Behind a push-pull optical plug, a 3 mm cord leaves a crimped metal sleeve and must not kink there; aim for a bend radius of 30 mm. From the rear end of the plug's frame, the sleeve is 4.4 mm in diameter between 1 and 6 mm, with a 3.6 mm post ahead of it, and narrows to 3.4 mm from 7 to 10.5 mm. The plug's sliding grip surrounds this place with an opening at least 5.9 mm high; its rear edge stands at 6.5 mm and moves back to 8.3 mm when pulled. The piece must stay on when the cord is handled, may reach 48 mm behind the datum, and is pushed on from the cord's side without glue. Yearly need: 400,000.

Flexible TPE does both jobs: it stretches over the sleeve and bends with the cord. The bore is 4.15 mm over the sleeve, 0.25 mm tight. Ahead of the sleeve it closes to a 3.8 mm lip, which snaps over the front edge and holds 0.3 mm all round.

The grip has to slide over the front, so that part is a neck of 5.4 mm diameter and 8.7 mm length. The shoulder behind it stays 0.4 mm clear of the grip at full pull.

From 6.7 mm at the shoulder the outside tapers to 4.4 mm at 40.5 mm, so stiffness fades toward the cord. Five pairs of slots, 0.6 mm wide and 5.6 mm apart from 15.5 mm on, leave 1.5 mm webs in turn at top and bottom and at the flanks, so the boot bends both ways. When the cord is pulled straight sideways or straight up, only every second slot bends. These lie 11.2 mm apart, with their edges 2.3 to 3.1 mm from the axis, and under a firm pull they close at 11.2 × 2.3 / 0.6 = 43 mm to 11.2 × 3.1 / 0.6 = 58 mm. Pulled askew, at 45°, all slots bend, and the radius falls by √2 to 30 to 41 mm, which still keeps the 30 mm. Slots 1.5 mm apart would close only at 11 to 16 mm; 4 mm apart they would hold 32 to 41 mm in one plane, but 22 to 29 mm askew. The five pairs turn the cord by 39° sideways and 26° up or down; a sharper turn needs a cord guide behind the boot. It is injection moulded on one core pin, which leaves at the front: the taper of the bore, down to 3.2 mm, lets go, and once the mould is open the lip stretches by 9% to pass the pin's 4.15 mm length.

The model, in CadQuery:

```python
"""SC boot."""

import cadquery as cq

PLAY = 0.2
EDGE = 0.15
BOOT_FIT = 0.25
LIP_FIT = 0.6
CORD_D = 3
GRIP_L = 26
SLEEVE_AT = 20.5
SLEEVE_STEP = 5
SLEEVE = {"cup": 4.4}  # as crimped
FRAME_L = 19.5
GRIP_TRAVEL = 1.8
SC_BOOT_L, SC_BOOT_D, SC_BOOT_END_D = 40.5, 6.7, 4.4
NECK_D, NECK_L = 5.4, GRIP_L + GRIP_TRAVEL + 2 * PLAY - FRAME_L
SC_SLOT_X, SC_SLOT_PITCH, SC_SLOTS, SC_SLOT_W, SC_WEB = 15.5, 5.6, 5, 0.6, 1.5  # so far apart that they close at 30 mm radius or more, even askew


def revolved(*corners):
    """A round feature from the (x, diameter) corners of its half section."""
    return (
        cq.Workplane("XY")
        .polyline([(x, d / 2) for x, d in corners])
        .close()
        .revolve(360, (0, 0, 0), (1, 0, 0))
    )


def boot_slots(places, width, web):
    """Pairs of slots that leave their webs at top and bottom, and at the flanks, in turn."""
    slots = cq.Workplane("YZ")
    for k, x in enumerate(places):
        pair = (
            cq.Workplane("YZ", origin=(x, 0, 0))
            .polarArray((web + SC_BOOT_D) / 2, 90 * (k % 2), 360, 2)
            .rect(SC_BOOT_D, SC_BOOT_D)
            .extrude(width / 2, both=True)
        )
        slots = slots.add(pair)
    return slots.combine()


def boot_core(seat, seat_at, seat_end, length):
    """A boot's bore: a lip that snaps over the front edge of its seat, a length that grips the seat, then a taper to the cord."""
    lip, tight = seat - LIP_FIT, seat - BOOT_FIT
    return revolved((0, 0), (0, tight), (0.4, lip), (seat_at, lip), (seat_at, tight), (seat_end, tight), (length, CORD_D + PLAY), (length, 0))


def sc_boot_core():
    return boot_core(SLEEVE["cup"], SLEEVE_AT - FRAME_L, SLEEVE_AT + SLEEVE_STEP - FRAME_L, SC_BOOT_L)


result = (
    revolved((0, 0), (0, NECK_D), (NECK_L, NECK_D), (NECK_L, SC_BOOT_D), (SC_BOOT_L - EDGE, SC_BOOT_END_D),
             (SC_BOOT_L, SC_BOOT_END_D - 2 * EDGE), (SC_BOOT_L, 0))
    .cut(sc_boot_core())
    .cut(boot_slots([SC_SLOT_X + k * SC_SLOT_PITCH for k in range(SC_SLOTS)], SC_SLOT_W, SC_WEB))
)
```
